Outer rotor of a small direct-drive motor for a camera gimbal. Heights are from the stator's seat.

- Magnets: a fourteen-pole ring, 16.4 outside, 15.4 inside, 4 high, bonded in, from z = 2 to 6. The cup must carry their flux; take 0.6 T in the air gap.
- Shaft: 6.53 mm seat, pressed in.
- Driven link: lies on the cup's end at z = 7.3, with four M1.4 screws on a 12.8 mm circle and a 1.5 mm dowel at radius 7. Coils end at z = 5.6, and no screw may reach them.
- Stator flange: 16.2 mm across, up to z = 1.4.
- The cup turns in an 18.5 mm bore. Fixed stops rise to z = 1.4 from radius 8.3 outward, and the cup must meet them.
- Peak torque 5.1 mNm.
- 60,000 a year, for three motors in each camera.

The cup closes the magnetic circuit, so it has to be soft steel. With a thin wall, a lug and 60,000 a year, it is metal injection moulded in 16MnCr5, left unhardened, then reamed, tapped and painted.

It is 18 mm outside, which leaves 0.25 mm in the bore. The wall round the magnets is 0.75 mm. Half a pole, 1.73 mm long at 0.6 T, sends 1.73 × 0.6 / 0.75 = 1.4 T through it, below saturation.

The floor is 1.3 mm thick, from z = 6 to 7.3. It takes the 6.5 mm press bore, four M1.4 threads and a 1.48 mm hole that grips the dowel.

Most of the rim ends at z = 1.7, 0.3 mm above the stator's flange. One lug, 3 mm wide, goes on to z = 0.3 and overlaps the stops by 1.1 mm. Inside the lug the bore steps out to 16.8 mm, to clear the flange by 0.3 mm. Half a degree of draft lets the cup leave the mould.

CAD program (FreeCAD, mm):

```python
"""Rotor cup. Closes the magnets' flux; the lug on its rim runs between the hard stops."""

import math
import FreeCAD as App
import Part
from FreeCAD import Vector

DRAFT = 0.7
CUP_D, CUP_BORE, CUP_RIM, CUP_FLOOR, CUP_END, CUP_EDGE = 18, 16.4, 1.7, 6, 7.3, 0.7
LUG_W = 3
LUG_BORE = 16.8
LUG_Z = 0.3
CUP_DRAFT = 0.5
REAM_STOCK = 0.2
SHAFT_SEAT = 6.5
ROTOR_PCD = 12.8
ROTOR_SCREWS = (45, 135, 225, 315)
ROTOR_DOWEL = (7, 25)
DOWEL_SEAT = 1.48
SCREW_D = 1.4
LEAD_IN = 0.2


def tan(angle):
    return math.tan(math.radians(angle))


def polar(radius, angle):
    return radius * math.cos(math.radians(angle)), radius * math.sin(math.radians(angle))


def on_circle(diameter, angles, z=0):
    return [Vector(*polar(diameter / 2, angle), z) for angle in angles]


def edges_at(shape, z):
    return [e for e in shape.Edges if abs(e.CenterOfMass.z - z) < 1e-5]


def pin(diameter, start, end, angle=DRAFT):
    """A round boss or core that narrows from z = start toward z = end."""
    height = abs(end - start)
    cone = Part.makeCone(diameter / 2, diameter / 2 - height * tan(angle), height,
                         Vector(0, 0, start), Vector(0, 0, end - start))
    # The quarter turn keeps the seam clear of the lug
    return cone.rotated(Vector(0, 0, 0), Vector(0, 0, 1), 90)


def cup_room():
    """The bore steps out at the rim, so that the lug clears the motor base's flange."""
    room = pin(CUP_BORE, CUP_FLOOR, CUP_RIM, -CUP_DRAFT)
    room = room.makeFillet(LEAD_IN, edges_at(room, CUP_FLOOR))
    return room.fuse(pin(LUG_BORE, CUP_RIM, LUG_Z, -CUP_DRAFT))


def ring(outside, bore, start, end):
    base = Vector(0, 0, start)
    return Part.makeCylinder(outside / 2, end - start, base).cut(
        Part.makeCylinder(bore / 2, end - start, base))


machined = True

part = pin(CUP_D, LUG_Z, CUP_END, CUP_DRAFT)
part = part.makeChamfer(CUP_EDGE, edges_at(part, CUP_END))
part = part.cut(cup_room())
part = part.cut(Part.makeCylinder(SHAFT_SEAT / 2, 2 * CUP_END))
seat_edges = [e for e in edges_at(part, CUP_END) if abs(e.Curve.Radius - SHAFT_SEAT / 2) < 1e-5]
part = part.makeChamfer(LEAD_IN, seat_edges)

# The rim is cut back all round, except at the lug
lug = Part.makeBox(CUP_D, LUG_W, CUP_RIM, Vector(0, -LUG_W / 2, 0))
part = part.cut(Part.makeCylinder(CUP_D, CUP_RIM).cut(lug))

if machined:
    for point in on_circle(ROTOR_PCD, ROTOR_SCREWS):
        part = part.cut(Part.makeCylinder(SCREW_D / 2, 2 * CUP_END, point))
    part = part.cut(Part.makeCylinder(DOWEL_SEAT / 2, 2 * CUP_END, Vector(*polar(*ROTOR_DOWEL), 0)))
else:
    part = part.fuse(ring(SHAFT_SEAT, SHAFT_SEAT - REAM_STOCK, CUP_FLOOR, CUP_END - LEAD_IN))

result = part.removeSplitter()
Part.show(result)
```
